The cable room in a welding robot's round base needs a removable guard over its front half; 800 are wanted a year. Heights count from the floor and angles from straight ahead. The guard stands on a ledge at 75 mm, round a spigot 351.5 mm across, which has M5 threads at a height of 85 mm and at ±28° and ±76°. Above it a cover turns with the robot, its underside at 368 mm. The neighbouring guards begin at +90° and −90.4°. Moving cables inside come out to a radius of 167 mm. The guard carries only its own weight, but it meets spatter, grinding dust and the odd kick, and it must come straight out forwards with the robot standing in place.

Nothing can hold the top edge, because the cover above it turns. The guard is therefore a plain half cylinder, screwed along its foot only, and the curve and a 6 mm wall have to keep the free edge stiff. The inside radius is 176 mm, which fits the spigot and leaves 9 mm to the cables. The top ends at 366 mm, 2 mm under the cover, so the shell slides out without being tilted.

It spans 179.6°, which leaves a gap of about 1.2 mm to each neighbour for paint and rolling error. Aluminium 5052-H32 rolls well and does not rust where grinding dust scratches the coating. The blank is laser-cut, about 561 × 291 mm, and rolled. The four 5.5 mm holes, 10 mm above the lower edge, are drilled in a jig after rolling, so that they point at the axis and keep their shape.

The model, in CadQuery:

```python
"""Drum front."""

import cadquery as cq

CLEARANCE = {3: 3.4, 4: 4.5, 5: 5.5, 6: 6.6, 8: 9, 10: 11, 12: 13.5}
DRUM_R, DRUM_SHEET, DRUM_BOTTOM = 176, 6, 75  # inside radius
DRUM_TOP, SHELL_GAP = 366, 0.4  # each of the three shells slides out under the cover's rim; degrees between two
DRUM_SCREW_Z, DRUM_SCREW_ANGLES = 85, (-76, -28, 28, 76)
START, END = -90, 90 - SHELL_GAP

shell = (
    cq.Workplane("XZ")
    .moveTo(DRUM_R, DRUM_BOTTOM)
    .rect(DRUM_SHEET, DRUM_TOP - DRUM_BOTTOM, centered=False)
    .revolve(END - START, (0, 0, 0), (0, 1, 0))
    .rotate((0, 0, 0), (0, 0, 1), START)
)

drill = (
    cq.Workplane("YZ", origin=(DRUM_R - 1, 0, DRUM_SCREW_Z))
    .circle(CLEARANCE[5] / 2)
    .extrude(DRUM_SHEET + 2)
)
for angle in DRUM_SCREW_ANGLES:
    shell = shell.cut(drill.rotate((0, 0, 0), (0, 0, 1), angle))

result = shell
```
